Three indexing wheels in a microscope (nosepiece, filter turret and condenser wheel) each turn on a fixed axle, so 1,200 axles are needed a year. From the face of the boss that carries it, each axle holds a 2 mm spacer and two 688 bearings (8 × 16 × 5 mm) by their inner rings, which are 10.6 mm across outside, while the outer rings begin at 10.7 mm and must run free; the boss has an M6 × 1 hole threaded at least 9 mm deep, and beyond the bearings the wheel may leave only a 14 mm hole for access. The worst side load is a finger's 5 N on an objective's tip, 53 mm from the nosepiece's boss, at 5 to 40 °C with occasional damp.

This axle is a shoulder screw that clamps the bearings as it is tightened. The spacer and bearings stack to 2 + 5 + 5 = 12 mm, but the 8 mm journal is only 11.5 mm long, so the head presses on the stack before the journal can touch the boss. A bearing of normal grade may be up to 0.12 mm narrower than its nominal 5 mm, so the stack can shrink to 11.76 mm; a journal of 11.9 mm would then meet the boss first and leave the bearings 0.14 mm loose, while this one still has 0.26 mm to spare. The spacer covers the gap, so both bearings still sit wholly on the journal.

The head is 10.5 mm across, just under the inner ring's 10.6 mm, so it never rubs on the outer ring. It may sit in a 14 mm hole where no spanner fits, and so has a screwdriver slot 1.6 mm wide and 1.5 mm deep.

The M6 thread reaches 7 mm into the hole, clear of the thread's end at 9 mm or more. The weakest section is the 4.6 mm relief beside the journal: 5 N × 53 mm / 9.6 mm³ = 28 MPa, which is little for steel.

Stainless steel 303 cuts freely and needs no plating, which would alter the bearing fit. All but the slot is turned.

The model, in build123d:

```python
"""Axle."""

from math import cos, radians, sin
from build123d import *

HALF = 69
REAR = 135
SPECIMEN, PARFOCAL = 360, 45
SELECTOR_Z = 111
CHANGER_Z = 151
NOTCH_X = -22
TENSION_SPAN = (69.35, 76.25)
NOSE_TILT, NOSE_PITCH, NOSE_UNDER, NOSE_TRACK, RMS, RMS_PITCH = 15, 30, -12, 41.5, 20.32, 0.706
TURRET_PITCH = 54
TURRET_TRACK = 79
RIM_Z = 207
ROTOR_TOP = 214
HOLDER_Z = 459
CONDENSER_Z = 433
WHEEL_Y = 34
WHEEL_TRACK = 18
POLARISER_CLICK = (20, 14)
RING_RADIUS = 24
RING_Z = HOLDER_Z + 5
MIDDLE_Z = 341.5
MIDDLE_TOP = 349.5
PILLAR_HALF = 43
HINGE_Y = 176
HINGE_Z = 355
HINGE_GAP = 26
HINGE_BUSH = 41
HEAD_HALF = 45
WINCH_Y, WINCH_Z, WINCH_BOSS = -32, 587, 39.2
HOUSE_HALF = 50
HOUSE_Z = 600
ARM_Z = 212
ARM_TOP = 269
ND_X = (160, 174)
ND_TOP = 255
ND_CLICK = 205
VIEW_LENGTH = 90
SUB = Mode.SUBTRACT
AXES = {"+X": (1, 0, 0), "-X": (-1, 0, 0), "+Y": (0, 1, 0), "-Y": (0, -1, 0), "+Z": (0, 0, 1), "-Z": (0, 0, -1)}


def polar(radius, angle):
    return radius * cos(radians(angle)), radius * sin(radians(angle))


def facing(way, *point):
    """A place at the point whose z axis looks that way."""
    return Location(Plane(point, z_dir=AXES.get(way, way)))


def radial(angle, radius, z):
    return facing((*polar(1, angle), 0), *polar(radius, angle), z)


FLIP = Rot(180, 0, 0)
NOSE = Location((0, 0, SPECIMEN - PARFOCAL), (NOSE_TILT, 0, 0)) * Pos(0, -NOSE_PITCH)
SEATS = [Rot(0, 0, 60 * k) * Pos(0, NOSE_PITCH) * Rot(-NOSE_TILT, 0, 0) for k in range(6)]
TURRET = Pos(0, -TURRET_PITCH)
WINCH = [Location((0, WINCH_Y, WINCH_Z), (0, 0, a)) * Rot(0, 90, 0) for a in (0, 180)]
DIOPTRE_GAP = 2.5
AXLES = [NOSE * Pos(0, 0, NOSE_UNDER - 0.5), TURRET * Pos(0, 0, ROTOR_TOP + 1) * FLIP, Pos(0, WHEEL_Y, CONDENSER_Z) * FLIP]
DETENTS = [NOSE * Pos(NOSE_TRACK, 0, NOSE_UNDER) * FLIP, TURRET * Pos(*polar(TURRET_TRACK, 157.5), RIM_Z),
           Pos(NOTCH_X, 0, SELECTOR_Z + 7), Pos(NOTCH_X, 0, CHANGER_Z) * FLIP, Pos(0, WHEEL_Y + WHEEL_TRACK, CONDENSER_Z - 0.5),
           Pos(*POLARISER_CLICK, 488) * FLIP, *[Pos(x, ND_CLICK, ND_TOP) for x in ND_X]]
CENTRING = [radial(a, RING_RADIUS + 16, RING_Z) for a in (202.5, 337.5)]
STAGE_LOCKS = [facing("-Z", -85, 62, MIDDLE_Z - 16.3), Pos(-143, 45, MIDDLE_TOP + 16.3)]
HINGE_SIDES = [Location((0, HINGE_Y, HINGE_Z), (0, a, 0)) for a in (-90, 90)]
ARC_KNOBS = [facing("-Y", 327, 142, z) for z in (263, 317)]
GUARD_SCREW = facing("+X", 60, -48, 281)
GLANDS, SOCKET = [facing("+X", HOUSE_HALF, 224, HOUSE_Z + 18), facing("-Y", 357, 150, 258)], facing("+Y", -20, REAR, 60)


def thread(male, d, pitch, begin, end, place=Location()):
    """A male thread runs from its shoulder to its tip."""
    ends = [[round(v, 4) for v in (place * Pos(0, 0, z)).position] for z in (begin, end)]
    return {"male": male, "d": d, "pitch": pitch, "from": ends[0], "to": ends[1]}


def detent_thread(place, length):
    return thread(False, 8, 1, 0.5, length, place)


THREADS = {
    "Deck plate": [thread(False, 8, 1, 10, 15, DETENTS[2])],
    "Changer tray": [thread(False, 8, 1, 10, 17, DETENTS[3])],
    "Turret housing": [detent_thread(DETENTS[1], 15), thread(False, 6, 1, 0, -9, AXLES[1])],
    "Nosepiece arm": [detent_thread(DETENTS[0], 26), thread(False, 6, 1, 0, -9, AXLES[0]), thread(False, 4, 0.7, -4, -22, GUARD_SCREW)],
    "Condenser plate": [detent_thread(DETENTS[4], 13.5), thread(False, 6, 1, 0, -13, AXLES[2]), thread(False, 30, 1, CONDENSER_Z + 8.5, CONDENSER_Z + 16)],
    "Condenser front": [thread(False, 30, 1, 414, 420.5)],
    "Condenser neck": [thread(True, 30, 1, 10, 17.4)],
    "Condenser barrel": [thread(True, 30, 1, 0, 6)],
    "Condenser holder": [thread(False, 4, 0.7, -2, -15.5, place) for place in CENTRING],
    "Polariser housing": [thread(False, 8, 1, 0.2, 17, DETENTS[5])],
    "Illuminator arm": [detent_thread(place, ARM_TOP - ND_TOP) for place in DETENTS[6:]],
    "Stage base": [thread(False, 4, 0.7, -3.8, -15.8, STAGE_LOCKS[0])],
    "Stage top": [thread(False, 4, 0.7, -5.8, -15.8, STAGE_LOCKS[1])],
    "Hinge block": [thread(False, 22, 1, HINGE_GAP, PILLAR_HALF - 1.5, side) for side in HINGE_SIDES],
    "Hinge bush": [thread(True, 22, 1, HINGE_GAP, HINGE_BUSH)],
    "Cam hub": [thread(True, 12, 1, 35.5, 26.5)],
    "Mirror cell": [thread(False, 3, 0.5, 5, -1)],
    "Socket section": [thread(False, 16, 1.5, 0, -4, GLANDS[1])],
    "Burner carrier": [thread(False, 4, 0.7, -16.5, -21.5, place) for place in ARC_KNOBS],
    "Lens cell": [thread(False, 4, 0.7, 11, 23, radial(0, 0, 10))],
    "Detent body": [thread(True, 8, 1, 0.5, 14.5)],
    "Axle": [thread(True, 6, 1, 0.5, -7)],
    "Nosepiece disc": [thread(False, RMS, RMS_PITCH, 0, -15.5, seat) for seat in SEATS],  # RMS nosepiece
    "Nosepiece cap": [thread(True, RMS, RMS_PITCH, 0, -4.5)],
    "Focus bush": [thread(True, 16, 1, HALF, 75.8)],
    "Tension ring": [thread(False, 16, 1, *TENSION_SPAN)],
    "Camera adapter": [thread(True, 25.4, 0.794, 46, 50)],  # C-mount male
    "Lamp head": [thread(False, 12, 1, WINCH_BOSS, HEAD_HALF, side) for side in WINCH],
    "Winch bush": [thread(True, 12, 1, HEAD_HALF, 39)],
    "Head body": [thread(False, 20, 1, VIEW_LENGTH - 8, VIEW_LENGTH)],
    "Hinge tube": [thread(True, 20, 1, VIEW_LENGTH, VIEW_LENGTH - 8), thread(False, 12, 1, 149, 159.5)],
    "Hinge cap": [thread(True, 12, 1, 159.5, 151)],
    "Eyepiece seat": [thread(False, 30, 1, 0, -9)],
    "Eyepiece sleeve": [thread(True, 30, 1, 0, -8)],
    "Dioptre ring": [thread(True, 30, 1, DIOPTRE_GAP, -6)],
    "Upper leg": [thread(False, 8, 1.25, 145, 159), thread(False, 6, 1, ARM_Z - 3, ARM_Z - 18)],
    "Lower leg": [thread(True, 8, 1.25, 145, 157), thread(False, 6, 1, 21, 41)],
    "Levelling foot": [thread(True, 6, 1, 9, 33)],
    "Burner clamp": [thread(True, 4, 0.7, 0, -7), thread(False, 4, 0.7, 12, 22)],
    "Anode clamp": [thread(False, 4, 0.7, 12, 22)],
    "Lever knob": [thread(False, 3, 0.5, 0, 6)],
    "Base": [thread(False, 16, 1.5, 0, -14, SOCKET)],
    "Halogen house": [thread(False, 12, 1.5, 0, -4, GLANDS[0])],
}


def start(axis, span):
    low, high = sorted(span)
    return {"X": Plane.YZ.offset(low), "Y": Plane.XZ.offset(-high), "Z": Plane.XY.offset(low)}[axis], high - low


def prism(axis, corners, span, r=0, mode=Mode.ADD, taper=0, at=Location()):
    """An outline across the axis, extruded over the span. A corner's third number is its radius."""
    plane, length = start(axis, span)
    with BuildSketch(plane) as outline:
        Polygon(*[c[:2] for c in corners], align=None)
        for corner in corners:
            if radius := (*corner[2:], r)[0]:
                fillet(outline.vertices().sort_by_distance(corner[:2])[0], radius)
    extrude(at * outline.sketch, length, dir=Plane(at * plane.location).z_dir, taper=taper, mode=mode)


def block(x, y, z, r=0, axis="Z", **how):
    """A box between limits (one number: that far to each side), its edges along the axis rounded."""
    x, y, z = [s if isinstance(s, tuple) else (-s, s) for s in (x, y, z)]
    u, v, span = {"X": (y, z, x), "Y": (x, z, y), "Z": (x, y, z)}[axis]
    prism(axis, [(u[0], v[0]), (u[1], v[0]), (u[1], v[1]), (u[0], v[1])], span, r, **how)


def turned(*profile, at=(Location(),), mode=Mode.ADD):
    """A profile of (diameter, z) revolved about z."""
    with BuildSketch(Plane.XZ) as section:
        Polygon(*[(d / 2, z) for d, z in profile], align=None)
    add([place * Solid.revolve(section.sketch.face(), 360, Axis.Z) for place in at], mode=mode)


def stepped(z, *steps):
    """The profile of a solid of steps (diameter, up to z)."""
    profile = [(0, z)]
    for d, end in steps:
        profile += [(d, profile[-1][1]), (d, end)]
    return *profile, (0, profile[-1][1])


def holes(places, z, *steps):
    turned(*stepped(z, *steps), at=places, mode=SUB)


def threads(name):
    """The piece's threads at their major diameter; a male one has a relief at its shoulder and a chamfer at its tip."""
    for t in THREADS[name]:
        d, pitch, way = t["d"], t["pitch"], Vector(t["to"]) - Vector(t["from"])
        place, length, core = [Location(Plane(t["from"], z_dir=way))], way.length, d - 1.4 * pitch
        if t["male"]:
            turned((0, 0), (core, 0), (core, 1.6 * pitch), (d, 1.6 * pitch), (d, length - 0.7 * pitch), (core, length), (0, length), at=place)
        else:
            holes(place, 0, (d, length))


with BuildPart() as part:
    turned(*stepped(0.5, (8, 12), (10.5, 15)))  # the journal stays clear of the boss even with narrow bearings
    threads("Axle")
    block(6, 0.8, (13.5, 15), mode=SUB)

result = part.part
```
